Two of these on the underside of a robot vacuum cleaner take 0.6 A at 19 V from its dock, whose sprung contacts press up with 1 N and may land 8 mm off centre in either direction. Around the pad's centre the chassis's plastic floor is 2.2 mm thick with a recess 0.3 mm deep, has a 4 mm hole at the centre for a 1.3 mm lead, and is free for 15 mm inboard, up to a caster's well, 13 mm outboard, up to a brush's dish, and 17 mm rearward, up to a hatch, whose housing leaves 14 mm on the inside. The pad goes on from below while the chassis is still open inside, must bear dust and daily rubbing, and is needed 120,000 times a year.

An 8 mm error plus room for the contact's tip leads to a 21 mm square, 10.5 mm from centre to edge, with 4 mm corners. It is blanked from 0.4 mm brass, which solders and bends well, and nickel plated against tarnish and wear.

The pad holds itself. Two 5 mm tabs on opposite edges pass up through the floor and are folded 2.5 mm outward over its inner face, so no screw head stands in the contact's way. They rise 2.3 mm from the pad's outer face to the fold: 2.2 of floor, less 0.3 of recess, plus the pad's own 0.4. The face then stands 0.1 mm proud of the underside.

Notches 0.6 mm wide beside each tab free the bend. They reach in to 9.5 mm from the centre, still outside the contact's 8 mm.

CAD program (CadQuery, mm):

```python
"""Charging pad. Its lead is soldered to its back first; lead and tabs pass through the floor, and the tabs are folded over inside."""

import cadquery as cq

WALL = 2.2
PAD = 21
PAD_R = 4
PAD_T = 0.4
PAD_SINK = 0.3
TAB_W = 5
TAB_R = 0.4
TAB_FOLD = 2.5
TAB_RELIEF = 0.6

TAB_RISE = WALL - PAD_SINK + PAD_T  # from the pad's face to the chassis's inner face
TAB_ROOT = PAD_T + TAB_R + 0.2

pad = cq.Workplane("XY").rect(PAD, PAD).extrude(PAD_T).edges("|Z").fillet(PAD_R)
reliefs = (
    cq.Workplane("XY")
    .pushPoints([(0, PAD / 2), (0, -PAD / 2)])
    .rect(TAB_W + 2 * TAB_RELIEF, 2 * TAB_ROOT)
    .extrude(PAD_T)
)
pad = pad.cut(reliefs)  # bend reliefs

r = TAB_R + PAD_T  # outside of the bends
end = PAD / 2 + TAB_R + TAB_FOLD
tab = (
    cq.Workplane("YZ")
    .moveTo(PAD / 2 - 2, 0)
    .lineTo(PAD / 2 - r, 0)
    .tangentArcPoint((r, r))
    .lineTo(PAD / 2, TAB_RISE - TAB_R)
    .tangentArcPoint((TAB_R, TAB_R))
    .lineTo(end, TAB_RISE)
    .lineTo(end, TAB_RISE + PAD_T)
    .lineTo(PAD / 2 + TAB_R, TAB_RISE + PAD_T)
    .tangentArcPoint((-r, -r))
    .lineTo(PAD / 2 - PAD_T, r)
    .tangentArcPoint((-TAB_R, -TAB_R))
    .lineTo(PAD / 2 - 2, PAD_T)
    .close()
    .extrude(TAB_W / 2, both=True)
)

result = pad.union(tab).union(tab.mirror("XZ"))
```
